At the end of the forearm, a tube has to be joined to the first wrist joint. This collar does it; the joint must come off again, the tube need not.

Datum: the end face of the joint's socket, z = 0, with z toward the tube.

- Socket: bore 74, 9.5 deep. Eight countersunk M3 × 10 come in radially at z = -4.5, the first at 22.5°. A notch for a Ø3 pin lies at 0°, z = -2.5.
- Tube: outside 80, bore 74.4 for the first 27 mm, end at z = 22.5. Four countersunk M4 × 8 at z = 30.5, the first at 90°.
- Harness: two 2.2 mm cores and a pair run through. A push-in tie for a 5 mm hole holds them at 180°, z = 39.5, under the tube.

Bending is up to about 60 N m, twist about 30 N m. 150 a year.

Both neighbours are round and nearly the same size inside, so the collar is a turned ring with a spigot at each end. I take thick 6061 tube, which saves boring out the middle.

Toward the joint the spigot is Ø73.9 and 8.5 long, a close slide that comes apart, with eight M3 threads and a pressed index pin. Toward the tube it is Ø74.3 and 25 long: 0.05 mm a side for adhesive, with four M4 screws as well. The body between is Ø83, growing to Ø85 where it stops the tube.

The bore is 62 throughout. That leaves about 6 mm of wall, enough thread for M3 and M4. At the joint's spigot 60 N m gives only 60,000 × 37 / 738,000 = 3 MPa, so thread depth sets the wall and not strength. The hole for the tie is covered by the tube. The outside is painted.

The model, in CadQuery:

```python
"""Wrist collar. z runs from the wrist joint's axis toward the tube; the socket's end face, the brief's z = 0, is at z = 57.5 here."""

import math
import cadquery as cq

FOREARM = 560
WRIST_OFFSET = 120
SINK = 0.2  # each drilled hole is cut from this far outside the surface
WIDE_FIT = 0.1
PRESS = 0.02
LEAD_IN = 0.5
INDEX_D, INDEX_AT = 3, 2.5  # the pin that clocks each seam, each motor carrier and the saddle
SEAM_GAP = 0.5  # between a band and the housing that turns beside it
SEAM_D, SEAM_BORE, SEAM_WIDTH, SEAM_N, SEAM_M = 84, 74, 9, 8, 3
ANCHOR_HOLE, ANCHOR_AT = 5, 17  # a push-mount tie at each end of both tubes carries the harness; the tube covers its hole
JOINT_OUT = 62
BRANCH = WRIST_OFFSET - JOINT_OUT - SEAM_GAP - SEAM_WIDTH
TUBE_BORE, TUBE_END = 74, FOREARM - 80  # from J3
LAP_LONG, LAP_WALL, LAP_N, LAP_M, LAP_AT, LAP_EASE, LAP_PLAY = 25, 6, 4, 4, 8, 0.4, 0.1  # a tube's end, bonded and screwed on its spigot
RING = 85


def chamfered(points):
    """(diameter, z) corners of a turned outline; a third number chamfers that corner."""
    out = []
    for k, (d, z, *size) in enumerate(points):
        if not size:
            out.append((d, z))
            continue
        for other in (points[k - 1], points[(k + 1) % len(points)]):
            dr, dz = (other[0] - d) / 2, other[1] - z
            share = size[0] / math.hypot(dr, dz)
            out.append((d + 2 * dr * share, z + dz * share))
    return out


def drill(body, surface_d, z, angles, d, depth):
    """Radial holes, drilled inward from a drum's surface."""
    tool = (
        cq.Workplane("YZ", origin=(surface_d / 2 + SINK, 0, z))
        .circle(d / 2)
        .extrude(-(depth + SINK))
    )
    for angle in angles:
        body = body.cut(tool.rotate((0, 0, 0), (0, 0, 1), angle))
    return body


start, rim = BRANCH + 0.5, BRANCH + SEAM_WIDTH
spigot = SEAM_BORE - WIDE_FIT
shoulder = FOREARM - TUBE_END
lap = TUBE_BORE + LAP_EASE - LAP_PLAY
inner = TUBE_BORE - 2 * LAP_WALL

outline = [
    (inner, start, LEAD_IN),
    (spigot, start, LEAD_IN),
    (spigot, rim),
    (SEAM_D - 1, rim, 0.3),
    (SEAM_D - 1, shoulder - 9),
    (RING, shoulder - 8),
    (RING, shoulder, LEAD_IN),
    (lap, shoulder),
    (lap, shoulder + LAP_LONG, 1),
    (inner, shoulder + LAP_LONG, LEAD_IN),
]

part = (
    cq.Workplane("XZ")
    .polyline([(d / 2, z) for d, z in chamfered(outline)])
    .close()
    .revolve(360, (0, 0, 0), (0, 1, 0))
)

# Threads for the socket's screws, and for the tube's.
seam_angles = [(k + 0.5) * 360 / SEAM_N for k in range(SEAM_N)]
tube_angles = [90 + k * 360 / LAP_N for k in range(LAP_N)]
part = drill(part, spigot, BRANCH + SEAM_WIDTH / 2, seam_angles, SEAM_M, 13)
part = drill(part, lap, shoulder + LAP_AT, tube_angles, LAP_M, LAP_WALL + 2)

# Where the index pin stands out of a spigot, next to its shoulder.
part = drill(part, spigot, rim - INDEX_AT, [0], INDEX_D - PRESS, 13)

# On the side of the joint's cap.
part = drill(part, lap, shoulder + ANCHOR_AT, [180], ANCHOR_HOLE, LAP_WALL + 2)

result = part
```
